In a towing vehicle's side drawer this part carries two 5.8 kg batteries, each 130 × 195 × 155 mm. From the vehicle's middle and the floor, x runs into the drawer's bay. The bay is 300 wide with its floor at 55 high. Ball slides 12.7 thick line its sides, with M4 threads at x = −150, 0 and 150, 100 high. The door's inner face is at x = −202; the far wall, at +202, must stop the drawer. Battery straps screw down with M5 at x = −104 and 30, 119 to either side, and a fuse with M4 at x = −68 and −6, 118 to one side. A plug mounts at x = 175, 104 to the other side and 104 high, by two M4 threads side by side, 44 apart. The latch's pawl, 3 thick at x = −183 to −180, swings down through the floor from the fuse's side; to be fitted, it comes in 11 further along x. 120 a year.

Slides and bay leave 274.6 mm, so the tray is a U of that width in 2 mm 304, laser cut and bent. Its floor is at 59, 4 mm above the bay's. The sides are 70 mm high, enough to hold the slides' screws at 100.

The back is bent up at x = 175 and carries the plug, with a 28 × 16 window for its wires. That leaves 27 mm for plug and socket before the far wall. The sides run on past the back to x = 202 and meet the wall, so the drawer stops on sheet edges and not on the plug.

Clinch nuts under the floor give the straps and fuse full threads in thin sheet. A 16 × 46 slot passes the pawl. The front is left open, because the door is welded across it and closes the box.

The model, in OpenSCAD:

```openscad
// Battery tray. Its sides run on past the back and stop the drawer at the far wall.

$fn = 96;

THIN = 2;
SHEET = 3;
CLEAR_4 = 4.5;
CLINCH_4 = 5.4;  // holes for clinch nuts
CLINCH_5 = 6.4;
WIDTH = 410;
INNER = WIDTH / 2 - SHEET;
BAY_HALF = 150;
BAY_FLOOR = 55;
SLIDE = [400, 35, 12.7];
SLIDE_Z = 100;
SLIDE_SCREW_XS = [-150, 0, 150];
TRAY_Z = BAY_FLOOR + 4;
TRAY_HALF = BAY_HALF - SLIDE[2];
TRAY_BACK = 175;
TRAY_SIDE = 70;
BATTERY_XS = [-104, 30];
STRAP_SCREW_Y = 119;
PACK_FUSE_AT = [(BATTERY_XS[0] + BATTERY_XS[1]) / 2, 118];
PAWL_X = -183;
PLUG_Y = -104;
PLUG_Z = 104;
PLUG_SCREW_Y = 22;
FUSE = [50, 26, 24];
GEAR_FOOT = 12;

PAWL_SLOT = [16, 46];
PAWL_SLOT_AT = [PAWL_X + 6.8, 11];

top = TRAY_Z + TRAY_SIDE;
floor_end = TRAY_BACK - 2 * THIN;
back_half = TRAY_HALF - 3 * THIN;
eps = 0.1;

// The section of a folded channel, open at the top, with its outside at -half and half.
module channel(half) {
    module core()
        translate([-half + 2 * THIN, TRAY_Z + 2 * THIN])
            square([2 * half - 4 * THIN, TRAY_SIDE]);

    intersection() {
        difference() {
            offset(r = 2 * THIN) core();
            offset(r = THIN) core();
        }
        translate([-half - THIN, TRAY_Z - THIN])
            square([2 * half + 2 * THIN, TRAY_SIDE + THIN]);
    }
}

module rounded(size, radius) {
    offset(r = radius)
        square([size[0] - 2 * radius, size[1] - 2 * radius], center = true);
}

// Cuts a profile in x and y through the floor.
module through_floor() {
    translate([0, 0, TRAY_Z - eps])
        linear_extrude(THIN + 2 * eps) children();
}

// Cuts a profile in y and z through the back.
module through_back() {
    translate([TRAY_BACK - THIN - eps, 0, 0])
        rotate([90, 0, 90])
            linear_extrude(THIN + 2 * eps) children();
}

module floor_and_sides() {
    difference() {
        rotate([90, 0, 90])
            linear_extrude(2 * INNER, center = true) channel(TRAY_HALF);
        translate([floor_end, -WIDTH / 2, TRAY_Z - 14])
            cube([INNER - floor_end + eps, WIDTH, 28]);
    }
}

module back() {
    rotate([90, 0, 0])
        linear_extrude(2 * back_half, center = true)
            intersection() {
                channel(TRAY_BACK);
                translate([floor_end - THIN, TRAY_Z - THIN])
                    square([4 * THIN, TRAY_SIDE + 2 * THIN]);
            }
}

difference() {
    union() {
        floor_and_sides();
        back();
    }

    through_floor() {
        translate(PAWL_SLOT_AT) rounded(PAWL_SLOT, 1);
        for (x = BATTERY_XS, side = [-1, 1])
            translate([x, side * STRAP_SCREW_Y]) circle(d = CLINCH_5);
        for (side = [-1, 1])
            translate([PACK_FUSE_AT[0] + side * (FUSE[0] + GEAR_FOOT) / 2, PACK_FUSE_AT[1]])
                circle(d = CLINCH_4);
    }

    for (x = SLIDE_SCREW_XS)
        translate([x, 0, SLIDE_Z])
            rotate([90, 0, 0])
                cylinder(d = CLEAR_4, h = 2 * TRAY_HALF + 2 * eps, center = true);

    through_back() {
        for (side = [-1, 1])
            translate([PLUG_Y + side * PLUG_SCREW_Y, PLUG_Z]) circle(d = CLEAR_4);
        translate([PLUG_Y, PLUG_Z]) rounded([28, 16], 4);
    }
}
```
